- A 30-litre crop-spray tank that hangs in a drone's frame and lifts out upward.
- Datum: midway between the two side beams, level with the rubber pads on them. x sideways, y rearward, z up.
- Pads: tops from x = ±137 to ±163, y = −50 to 110. Their upright legs leave 266 mm between them.
- Frame opening: y = −130 to 135. Floor no lower than z = −440, top no higher than 300.
- Hold-down plates: 44 mm wide, z = −60 to −54, centred on y = 62, reaching in to x = ±118.
- Two screw-on fillers, 96 mm across, to be reached from either side; one central outlet, 44 mm, underneath; a 10 mm level probe from the top.
- 30 kg of liquid, vented, at up to 1.9 g. Chemicals and sun.
- 500 a year, with little money for tools.

At 500 a year a blow mould is hard to pay for, so the tank is rotationally moulded in HDPE, 3.5 mm thick, in a mould that opens sideways.

The lower body is 260 mm wide and goes between the pads with 3 mm a side. Above them it widens to 336 mm, and these shoulders carry it. Together the two blocks hold about 33 litres. The floor's sides slope toward the central outlet.

A roof leaning 35° each way turns the fillers outward to whoever pours. Pockets 14 mm deep take the hold-down plates: if the tank lifts, their lower edges catch on the plates, and the pockets' ends stop it sliding, with about 1 mm of play.

Flat HDPE walls bulge, so shallow panels stiffen the sides and 3 mm steps the front. The steps run out sideways, as the mould's pull needs. The openings are cut afterwards in a jig: 84 mm for the fillers, 28 mm for the outlet and 12 mm for the probe's grommet.

CAD program (build123d, mm):

```python
"""Tank."""

from functools import cache
from math import cos, radians, sin, tan
from build123d import *

FRAME_H = 50
TANK_Y = -62
SEAT_T = 4
TANK_WALL = 3.5
TANK_X, TANK_HALF_L, TANK_EAVE, TANK_TOP = 168, 128, 96, 161
TANK_LOW_X, TANK_LOW_HALF_L, TANK_FLOOR = 130, 123, -394
KEEPER_Y = 0
KEEPER_W = 44
KEEPER_T = 6
KEEPER_PLAY = 0.6
KEEPER_POCKET, POCKET_LEAN = (20, 14), 80  # height and depth
TANK_PANELS = [(22, -200, 12, 250), (-55, -95, 24, 50), (-55, -265, 24, 100), (80, -295, 30, 30)]  # y, z, width, height
TANK_FLUTES, FLUTE_DEPTH = (18, 46, 74), 3  # steps that draw sideways
FILLER_UP = 60
FILLER_LEAN = 35
FILLER_L = 48
FILLER_PILOT = 84
OUTLET_PILOT = 28
PROBE_AT, PROBE_D = (40, 100, 170), 12
SIDES = (1, -1)


def point(place, *xyz):
    return (place * Pos(*xyz)).position


def way(place, *xyz):
    return point(place, *xyz) - place.position


def rod(at, direction, d, length, end_d=None):
    """A cylinder, or a cone to end_d, from a point along a direction."""
    plane = Plane(origin=at, z_dir=direction)
    return Solid.make_cone(d / 2, end_d / 2, length, plane) if end_d else Solid.make_cylinder(d / 2, length, plane)


def hole(at, along, d, depth, tap=False):
    return dict(at=tuple(at), along=tuple(along), d=d, depth=depth, tap=tap)


def bores(holes):
    return [rod(h["at"], h["along"], h["d"], h["depth"]) for h in holes]


def faceted(faces, radius, inset=0, buried=False):
    """A convex body with rounded edges, alike on both sides of x = 0. A face is a point and its outward direction.
    The underside of a body that is buried in another stays sharp."""
    with BuildPart() as body:
        Box(1500, 1500, 1500)
        for (x, y, z), (u, v, w) in faces:
            for side in SIDES if u else (1,):
                split(bisect_by=Plane(origin=(side * x, y, z), z_dir=(side * u, v, w)).offset(-inset), keep=Keep.BOTTOM)
        if radius:
            sharp = min(body.faces(), key=lambda f: f.normal_at().Z).edges() if buried else []
            fillet([e for e in body.edges() if e not in sharp], radius - inset)
    return body.part


def filler(side):
    """The middle of a filler neck's lip."""
    return Pos(side * TANK_X, 0, TANK_EAVE) * Rot(0, side * FILLER_LEAN, 0) * Pos(-side * FILLER_UP, 0, FILLER_L)


def recess(plane, width, height, depth, inset, lean=35):
    """A sunken panel with leaning flanks, on a plane that faces outward."""
    grow = 2 * inset * tan(radians(lean / 2))
    flare = 2 * (depth + 2) / tan(radians(lean))
    with BuildPart() as panel:
        with BuildSketch(plane.offset(-depth - inset)):
            Rectangle(width + grow, height + grow)
        with BuildSketch(plane.offset(2 - inset)):
            Rectangle(width + grow + flare, height + grow + flare)
        loft(ruled=True)
    return panel.part


@cache
def tank_body(inset=0):
    x, y, low_x, low_y, floor = TANK_X, TANK_HALF_L, TANK_LOW_X, TANK_LOW_HALF_L, TANK_FLOOR
    roof = (sin(radians(FILLER_LEAN)), 0, cos(radians(FILLER_LEAN)))
    up, down, out, ahead, back = (0, 0, 1), (0, 0, -1), (1, 0, 0), (0, -1, 0), (0, 1, 0)
    with BuildPart() as tank:
        add(faceted([((x, 0, 0), out), ((0, -y, 0), ahead), ((0, y, 0), back), ((0, 0, 0), down), ((0, 0, TANK_TOP), up),
                     ((x, 0, TANK_EAVE), roof)], 9, inset))
        add(faceted([((low_x, 0, 0), out), ((0, -low_y, 0), ahead), ((0, low_y, 0), back), ((0, 0, 40), up), ((0, 0, floor), down),
                     ((low_x, 36 - low_y, 0), (1, -1, 0)), ((low_x, 0, floor + 48), (0.7, 0, -1))], 12, inset))
        add(faceted([((x - 3, 0, 0), out), ((0, 74, 160), (0, -1, 0.3)), ((0, y - 2, 0), back), ((0, 0, 60), down),  # rear ridge
                     ((0, 0, PROBE_AT[2]), up), ((x - 3, 0, 142), roof)], 9, inset))
        add(faceted([((63, 0, 172), (1, 0, 1)), ((0, -28, 172), (0, -1, 1)), ((0, 28, 172), (0, 1, 1)), ((0, 0, 172), up),  # ridge between the necks
                     ((0, 0, 130), down)], 9, inset, buried=True))
        add(faceted([((low_x, 0, -SEAT_T), (1, 0, -1)), ((low_x, 36 - low_y, -SEAT_T), (1, -1, -1.4)),  # bevel under the shoulders
                     ((0, -low_y, 0), ahead), ((0, low_y, 0), back), ((0, 0, 34), up), ((0, 0, -30), down)], 12, inset))
        add([recess(Plane((side * low_x, at_y, at_z), back, (side, 0, 0)), width, height, 5, inset)
             for side in SIDES for at_y, at_z, width, height in TANK_PANELS], mode=Mode.SUBTRACT)
        height, depth = KEEPER_POCKET
        pocket_z = height / 2 - SEAT_T - FRAME_H - KEEPER_T - KEEPER_PLAY / 2
        add([recess(Plane((side * low_x, KEEPER_Y - TANK_Y, pocket_z), back, (side, 0, 0)), KEEPER_W + KEEPER_PLAY, height, depth, inset, POCKET_LEAN)
             for side in SIDES], mode=Mode.SUBTRACT)
        for k, at_x in enumerate(TANK_FLUTES):
            add([recess(Plane((side * (at_x + 100), k * FLUTE_DEPTH - low_y, -240 - 15 * k), out, ahead), 200, 400, FLUTE_DEPTH, inset)
                 for side in SIDES], mode=Mode.SUBTRACT)
        add(recess(Plane((0, -y, 104), out, ahead), 130, 56, 0.7, inset), mode=Mode.SUBTRACT)
        add(recess(Plane((0, -y, 138), out, ahead), 2 * x, 8, 6, inset), mode=Mode.SUBTRACT)  # the hand hold runs out sideways
    return tank.part


def tank_holes():
    mouths = [hole(point(filler(side), 0, 0, -FILLER_L), way(filler(side), 0, 0, -1), FILLER_PILOT, 24) for side in SIDES]
    return mouths + [hole(PROBE_AT, (0, 0, -1), PROBE_D, 8), hole((0, 0, TANK_FLOOR), (0, 0, 1), OUTLET_PILOT, 12)]


with BuildPart() as tank:
    add(tank_body())
    add(tank_body(TANK_WALL), mode=Mode.SUBTRACT)
    add(bores(tank_holes()), mode=Mode.SUBTRACT)

result = tank.part
```
